A lid is needed for the opening in the top of a drone's hub. It also carries the battery above and the flight controller below.

- Datum: centre of the hub, x forward, mm.
- The opening is six-sided, with corners at (±72, 0) and (±50, ±47).
- M3 threaded standoffs stand under the surrounding plate at (0, ±55) and (±66, ±48.5).
- The flight controller hangs on M3 screws in a 45 square about the centre, on spacers 6 in diameter.
- Two 25 wide straps go round the battery and under the lid, and must not touch the spacers.
- The lid comes off for service, and works outdoors.
- Make 200 a year.

The lid laps the plate around the opening and uses the six standoffs already there, so battery load goes straight into them and no extra fasteners are needed in thin sheet.

It is a 2 mm hexagon in carbon-epoxy laminate, 162 mm across flats, routed with 6 mm corner radii. That leaves 6 mm from the corner screws' centres to the nearest edge.

Four 26 × 3 mm slots lie on an 80 × 76 mm rectangle. A centred 25 mm strap then starts 27.5 mm from the middle, while the spacers end at 25.5 mm: 2 mm clear. The slots also fall within the opening, so the straps pass freely beneath.

The heads of the controller's four screws stand 3 mm proud right under the battery, and on a bare lid the straps would pull its cells onto them. So a firm neoprene rubber pad 5 mm thick, with 8 mm holes for the heads, is glued to the lid and holds the battery 2 mm above them. It is 100 mm long and 70 mm wide, which fits between the slots' edges, 72 mm apart, and it adds about 45 g. The screws can still be reached through its holes.

The controller's four holes and the six lid screws share one size, 3.2 mm, and the slots are 3 mm wide, so one 2 mm cutter routes all of them and the outline from one side. That alone would leave the slots' edges square, and they could saw through the straps that hold the battery. So a 90° cutter breaks them by 0.5 mm on both faces, for which the lid is turned over once, and they are then rubbed smooth.

The part in FreeCAD (millimetres):

```python
"""Hatch. Laps the upper plate; its six screws go through both into the inner standoffs."""

import math
import FreeCAD as App
import Part
from FreeCAD import Vector

M3_CLEAR = 3.2
ARMS = 6
PITCH = 360 / ARMS
PLATE_T = 2
HATCH_STANDOFFS = [(0, 55), (0, -55), (66, 48.5), (-66, 48.5), (66, -48.5), (-66, -48.5)]
HATCH_FLAT = 81
HATCH_ROUND = 6
STRAP_SLOT, STRAP_PITCH = (26, 3), (80, 76)  # for two 25 mm straps round a battery, which pass outside the flight controller's spacers
STRAP_EDGE = 0.5  # the slots' edges are broken on both faces, then rubbed smooth, to spare the straps
BOARD_PITCH = 45  # M3 square of flight controllers and their damping plates; a 5 mm rubber pad, glued on, keeps the battery off the screws' heads

SIDES = [k * PITCH for k in range(ARMS)]
EARS = [side + PITCH / 2 for side in SIDES]
HATCH_HOLES = HATCH_STANDOFFS + [(u * BOARD_PITCH / 2, v * BOARD_PITCH / 2) for u, v in ((1, 1), (-1, 1), (-1, -1), (1, -1))]


def hatch_outline():
    """The plate without its openings."""
    reach = HATCH_FLAT / math.cos(math.radians(PITCH / 2))
    points = [Vector(reach * math.cos(math.radians(ear)), reach * math.sin(math.radians(ear)), 0) for ear in EARS]
    plate = Part.Face(Part.makePolygon(points + points[:1])).extrude(Vector(0, 0, PLATE_T))
    corners = [edge for edge in plate.Edges if abs(edge.CenterOfMass.z - PLATE_T / 2) < 1e-3]
    return plate.makeFillet(HATCH_ROUND, corners)


def strap_slots():
    length, width = STRAP_SLOT
    r = width / 2
    h = length / 2 - r
    outline = Part.Wire([
        Part.LineSegment(Vector(-h, -r, 0), Vector(h, -r, 0)).toShape(),
        Part.Arc(Vector(h, -r, 0), Vector(h + r, 0, 0), Vector(h, r, 0)).toShape(),
        Part.LineSegment(Vector(h, r, 0), Vector(-h, r, 0)).toShape(),
        Part.Arc(Vector(-h, r, 0), Vector(-h - r, 0, 0), Vector(-h, -r, 0)).toShape(),
    ])
    slot = Part.Face(outline).extrude(Vector(0, 0, PLATE_T + 2))
    return [slot.translated(Vector(u * STRAP_PITCH[0] / 2, v * STRAP_PITCH[1] / 2, -1)) for u in (-1, 1) for v in (-1, 1)]


holes = [Part.makeCylinder(M3_CLEAR / 2, PLATE_T + 2, Vector(x, y, -1)) for x, y in HATCH_HOLES]
hatch = hatch_outline().cut(strap_slots() + holes)

# A slot's rim has several edges, a screw hole's only one
flats = [face for face in hatch.Faces if face.BoundBox.ZLength < 1e-3]
rims = [wire.Edges for face in flats for wire in face.Wires if not wire.isSame(face.OuterWire)]
hatch = hatch.makeChamfer(STRAP_EDGE, [edge for rim in rims if len(rim) > 1 for edge in rim])

result = hatch
Part.show(result)
```
